Please design the member that carries one sprung drive unit under the wing of a mobile robot. We build 1,000 a year, two per robot.

Datum is its middle; x runs rearward, y outward. A 2.28 mm steel wing lies on top. Caster pads end at x ±250. From below come:
- the arm's clevis, centred at x −212: four M6 at ±21, ±24 and two 5 mm dowels at ±21, 0;
- a shoulder screw, M10, at x −152;
- the spring's seat, M5, at x −62, pushing up with 450 N;
- a rubber stop, M8, at x 38, pushing up with 1,200 N on a door threshold.

From above, a rail needs M5 at x 38, 138 and 238, y −24. The drive wheel, 125 in diameter, stands at x 38 with its inner face at y 20.5. At full travel its top comes within 1 mm of this part's underside.

Nearly everything here is a thread, so I want a plate thick enough to tap. S235, 9.53 mm, gives the M10 about one diameter of thread. It is laser-cut, then drilled and tapped in a jig so that clevis, spring and stops line up.

The plate is 500 long, to meet both caster pads, and 64 wide, which leaves 8 mm from the clevis screws' centres to the edge. A notch 90 long and 14 deep on the outer edge puts the plate 2.5 mm inside the wheel's inner face, so the risen wheel has room.

That notch is the weak section. With two threads in line, 37 mm of width remain. Carried only at its ends, the plate would see 147 N·m from the rubber stop, or 262 MPa, above yield. It must therefore be welded to the wing, so that the two bend together.

CAD program (CadQuery, mm):

```python
"""Sill. Runs under a wing from caster pad to caster pad, and carries the drive unit; the wheel rises into its notch."""

import cadquery as cq

SIDES = (-1, 1)
CORNERS = [(i, j) for i in SIDES for j in SIDES]
AXLE_X = 38
CASTER_X = 345
SILL_T = 9.53
PAD_L = 95
SILL_W = 64
SILL_NOTCH = (90, 14)
ARM_Y = 186
PIVOT = (-250, 0)
SPRING_X = -100
LIMIT_X = -190
PIVOT_X = AXLE_X + PIVOT[0]
DOWEL_D = 5
MOUNT_SCREWS, MOUNT_DOWEL_X = [(i * 21, j * 24) for i, j in CORNERS], 21
LIMIT_M = 10
DIN_X = 138
DIN_Y = 162
DIN_SCREWS = (-100, 0, 100)

SILL_HOLES = [
    (DOWEL_D + 0.1, [(PIVOT_X + s * MOUNT_DOWEL_X, 0) for s in SIDES]),
    (5, [(AXLE_X + SPRING_X, 0), *[(DIN_X + x, DIN_Y - ARM_Y) for x in DIN_SCREWS]]),
    (6, [(PIVOT_X + x, y) for x, y in MOUNT_SCREWS]),
    (8, [(AXLE_X, 0)]),
    (LIMIT_M, [(AXLE_X + LIMIT_X, 0)]),
]

notch = (
    cq.Workplane("XY")
    .center(AXLE_X, SILL_W / 2)
    .rect(SILL_NOTCH[0], 2 * SILL_NOTCH[1])
    .extrude(SILL_T)
    .edges("|Z")
    .fillet(10)
)

sill = (
    cq.Workplane("XY")
    .rect(2 * (CASTER_X - PAD_L), SILL_W)
    .extrude(SILL_T)
    .edges("|Z")
    .fillet(5)
    .cut(notch)
)

for d, points in SILL_HOLES:
    sill = sill.faces(">Z").workplane(origin=(0, 0, SILL_T)).pushPoints(points).hole(d)

result = sill
```
